Closing the back of a stepper motor, this cap holds the rear bearing and the threaded ends of four M4 tie screws. Measure from the stator's rear face. The stator is 85 mm square with corners cut back to 29 mm from the centrelines, and its bore is 50.16 mm. The 40 × 12 mm bearing runs from 1.5 mm inside the stator to 10.5 mm behind the face; a spring 2.9 mm high and a 0.3 mm shim follow it. Seen from the stator with the leads at the top, screws at (38.5, 25) mm and every 90° on reach 10.5 mm deep and pull 2 kN each. Windings, leads and their insulator reach 13 mm back, between 26.2 and 39.2 mm radius, and need film over the floor. At the top, a rubber grommet has a neck 11.5 mm wide and 14 mm long, and a 14 mm wide lip that seats 40 mm from the axis. The bearing brings 66 N radially, the spring up to 115 N. There is 31.5 mm of room behind the stator; 20,000 are needed yearly.

At this volume an A380 die casting gives the cavity, notch and lobes in one shot, and the lathe makes only what centres the rotor. One chucking turns the joint face, a 50.14 mm spigot 2 mm long, and the 40.01 mm seat in which the outer ring can slide.

The bearing pocket is 13.7 mm deep, the sum of bearing, spring and shim behind the face. The cap is 16.5 mm long, so 2.8 mm closes the pocket. The winding cavity is 14 mm deep, which clears the 13 mm windings and a film, over a 2.5 mm wall.

The notch for the grommet is 11 mm wide, squeezing its neck by 0.25 mm a side, and opens toward the stator so that the cap slides on over it. A flat inside, 40 mm from the axis, seats the lip. Threads are tapped 13 mm deep in cored holes; about 10 mm engages, 2.5 screw diameters in aluminium.

CAD program (FreeCAD, mm):

```python
"""Rear cap. z = 0 is the stator's rear face; the cap lies behind it, at negative z, with the leads' notch toward +y."""

import math
import FreeCAD as App
import Part
from FreeCAD import Vector

FRAME = 85
FRONT_L = 21.5
STACK_L = 92  # length of the stator
REAR_L = 16.5
STACK_END = FRONT_L + STACK_L
RECESS = 29  # from the middle to the wall of a corner recess
RECESS_R = 7
LOBE_R = 4
TIE_OUT, TIE_ALONG = FRAME / 2 - LOBE_R, RECESS - LOBE_R  # a tie screw stands in the middle of its lobe
STOCK = 0.5  # on faces that are turned
BORE_STOCK = 0.25  # at the mouth of a cored bore
DRAFT_OUT = 1.2
DRAFT_IN = 2
CAST_R = 1.5
SMALL_R = 1  # on the floors of small pockets and round the rear cap's back
CAVITY_D = 80  # room for the end turns
REAR_WALL = 2.5
SPIGOT_H = 2  # each hub pilots in the stator's honed bore
SPIGOT_PLAY = 0.02
LEAD_IN = 0.5
EDGE_BREAK = 0.3
TAP_CORE_D = 3.1
LOBE_POCKET_W, LOBE_POCKET_R = 6, 44  # cores out the lobes that take no screw
TAP_DEPTH = 13
TAP_DRILL_D = 3.3
ROTOR_D = 50  # the rotor that turns in the stator's bore
AIR_GAP = 0.08
BORE_D = ROTOR_D + 2 * AIR_GAP  # honed through the varnished stack
HUB_R = BORE_D / 2 + 0.4  # as cast, at the joint face
BEARING_D = 40
BEARING_W = 12
HOUSING_D = BEARING_D + 0.01  # H7 seat, in which the outer ring slides
REAR_BEARING = STACK_END - SPIGOT_H + LEAD_IN
WAVE_H = 2.9
SHIM_T = 0.3
POCKET_FLOOR = REAR_BEARING + BEARING_W + WAVE_H + SHIM_T
GROMMET_NECK = 11  # the cap's notch
GROMMET_L = REAR_L - REAR_WALL
NOTCH_FLAT = CAVITY_D / 2  # from the axis to the flat inside the rear cap's notch
SCREW_D = 4
TIE_HOLES = [(TIE_OUT, TIE_ALONG), (-TIE_ALONG, TIE_OUT), (-TIE_OUT, -TIE_ALONG), (TIE_ALONG, -TIE_OUT)]

UP, BACK = Vector(0, 0, 1), Vector(0, 0, -1)


def slope(degrees):
    return math.tan(math.radians(degrees))


def rounded_wire(corners):
    """Closed wire round right-angled corners, each given as (x, y, radius)."""
    points = [Vector(x, y, 0) for x, y, r in corners]
    count = len(points)
    arcs = []
    for i, p in enumerate(points):
        r = corners[i][2]
        before = (points[i - 1] - p).normalize()
        after = (points[(i + 1) % count] - p).normalize()
        arcs.append((p + before * r, p + (before + after) * (r * (1 - math.sqrt(0.5))), p + after * r))
    edges = []
    for i, (start, middle, end) in enumerate(arcs):
        if corners[i][2] > 0:
            edges.append(Part.Arc(start, middle, end).toShape())
        edges.append(Part.LineSegment(end, arcs[(i + 1) % count][0]).toShape())
    return Part.Wire(edges)


def drafted(outline, depth, draft):
    """Solid from the unturned joint face toward the rear; outline(inset) draws its narrowing profile."""
    mouth = outline(0).translated(Vector(0, 0, STOCK))
    floor = outline(depth * slope(draft)).translated(Vector(0, 0, STOCK - depth))
    return Part.makeLoft([mouth, floor], True, True)


def drafted_round(radius, length, base, direction):
    return Part.makeCone(radius, radius - length * slope(DRAFT_IN), length, base, direction)


def revolved(section):
    """Ring or plug from points (radius, depth behind the joint face)."""
    points = [Vector(r, 0, -depth) for r, depth in section]
    return Part.Face(Part.makePolygon(points + points[:1])).revolve(Vector(0, 0, 0), UP, 360)


def edges_at(shape, z):
    return [e for e in shape.Edges if abs(e.CenterOfMass.z - z) < 0.01]


def body_outline(inset):
    """The square with recessed corners that the stack and both caps share."""
    out, side = FRAME / 2 - inset, RECESS - inset
    lobe, recess = LOBE_R - inset, RECESS_R + inset
    return rounded_wire([
        (out, -side, lobe), (out, side, lobe), (side, side, recess),
        (side, out, lobe), (-side, out, lobe), (-side, side, recess),
        (-out, side, lobe), (-out, -side, lobe), (-side, -side, recess),
        (-side, -out, lobe), (side, -out, lobe), (side, -side, recess),
    ])


def lobe_pocket_outline(inset):
    """Slot along x, centred on the cavity's rim."""
    r = LOBE_POCKET_W / 2 - inset
    near, far = CAVITY_D - LOBE_POCKET_R, LOBE_POCKET_R
    return Part.Wire([
        Part.LineSegment(Vector(near, -r, 0), Vector(far, -r, 0)).toShape(),
        Part.Arc(Vector(far, -r, 0), Vector(far + r, 0, 0), Vector(far, r, 0)).toShape(),
        Part.LineSegment(Vector(far, r, 0), Vector(near, r, 0)).toShape(),
        Part.Arc(Vector(near, r, 0), Vector(near - r, 0, 0), Vector(near, -r, 0)).toShape(),
    ])


def coil_cavity(depth):
    """The cored ring round a cap's hub."""
    rim, lean = CAVITY_D / 2, slope(DRAFT_IN)
    ring = revolved([(HUB_R, -STOCK), (rim + STOCK * lean, -STOCK), (rim - depth * lean, depth), (HUB_R + (depth + STOCK) * lean, depth)])
    return ring.makeFillet(CAST_R, edges_at(ring, -depth))


def cast_inside(wall_depth, pocket_depth):
    """The cores of a cap's inside: coil cavity, bearing pocket and a pocket in each free lobe."""
    length = SPIGOT_H + pocket_depth - STOCK
    bearing = drafted_round(BEARING_D / 2 - BORE_STOCK, length, Vector(0, 0, SPIGOT_H), BACK)
    bearing = bearing.makeFillet(SMALL_R, edges_at(bearing, SPIGOT_H - length))
    pocket = drafted(lobe_pocket_outline, wall_depth, DRAFT_IN)
    pocket = pocket.makeFillet(SMALL_R, edges_at(pocket, STOCK - wall_depth))
    lobe = math.degrees(math.atan2(-TIE_ALONG, TIE_OUT))
    pockets = [pocket.rotated(Vector(0, 0, 0), UP, lobe + turn) for turn in (0, 90, 180, 270)]
    return coil_cavity(wall_depth).multiFuse(pockets + [bearing])


def cast_pins(z, direction, diameter, depth):
    """Core pins in the four lobes that take a tie screw; direction looks into the casting."""
    return [drafted_round(diameter / 2, depth, Vector(x, y, z), direction) for x, y in TIE_HOLES]


def cast_hub():
    """The part of a cap's hub that stands beyond its joint face, as cast."""
    return drafted_round(HUB_R, SPIGOT_H - STOCK, Vector(0, 0, STOCK), UP)


def turned_inside(pocket_depth):
    """What the lathe takes from a cap's inside in one chucking: joint face, spigot and H7 seat for the 6203."""
    spigot, seat, tip, over = (BORE_D - SPIGOT_PLAY) / 2, HOUSING_D / 2, -SPIGOT_H, -SPIGOT_H - 1
    return revolved([(0, over), (FRAME, over), (FRAME, 0), (spigot, 0), (spigot, tip + LEAD_IN), (spigot - LEAD_IN - 0.5, tip - 0.5),
                     (seat + LEAD_IN + 0.5, tip - 0.5), (seat, tip + LEAD_IN), (seat, pocket_depth), (0, pocket_depth)])


def notch_outline(inset):
    neck, end = GROMMET_NECK / 2 - inset, FRAME - NOTCH_FLAT + 2 - inset
    side, r = GROMMET_NECK - inset, 2 - inset
    flat, inner = NOTCH_FLAT - inset, NOTCH_FLAT - 6 + inset
    return rounded_wire([
        (side, inner, r), (side, flat, r), (neck, flat, 0), (neck, end, 0),
        (-neck, end, 0), (-neck, flat, 0), (-side, flat, r), (-side, inner, r),
    ])


def lead_notch():
    """The rear cap's notch for the grommet and the flat inside it, open toward the stack."""
    return drafted(notch_outline, GROMMET_L + STOCK, DRAFT_IN)


def rear_casting():
    """Parted at the joint face. Its back is plain but for the four cored screw holes"""
    cap = drafted(body_outline, REAR_L + STOCK, DRAFT_OUT)
    cap = cap.makeFillet(SMALL_R, edges_at(cap, -REAR_L))
    cap = cap.fuse(cast_hub()).removeSplitter()
    cap = cap.cut(cast_inside(REAR_L - REAR_WALL, POCKET_FLOOR - STACK_END))
    cap = cap.cut(lead_notch())
    for z, direction in ((STOCK, BACK), (-REAR_L, UP)):
        cap = cap.cut(cast_pins(z, direction, TAP_CORE_D, (REAR_L + STOCK) / 2))
    return cap


cap = rear_casting()
cap = cap.cut(turned_inside(POCKET_FLOOR - STACK_END))
for x, y in TIE_HOLES:  # M4
    mouth = Vector(x, y, 0)
    sink_r = SCREW_D / 2 + EDGE_BREAK
    cap = cap.cut(Part.makeCylinder(SCREW_D / 2, TAP_DEPTH, mouth, BACK))
    cap = cap.cut(Part.makeCone(sink_r, 0, sink_r, mouth, BACK))
    cap = cap.cut(Part.makeCylinder(TAP_DRILL_D / 2, REAR_L + 1, mouth, BACK))

result = cap.removeSplitter()
Part.show(result)
```
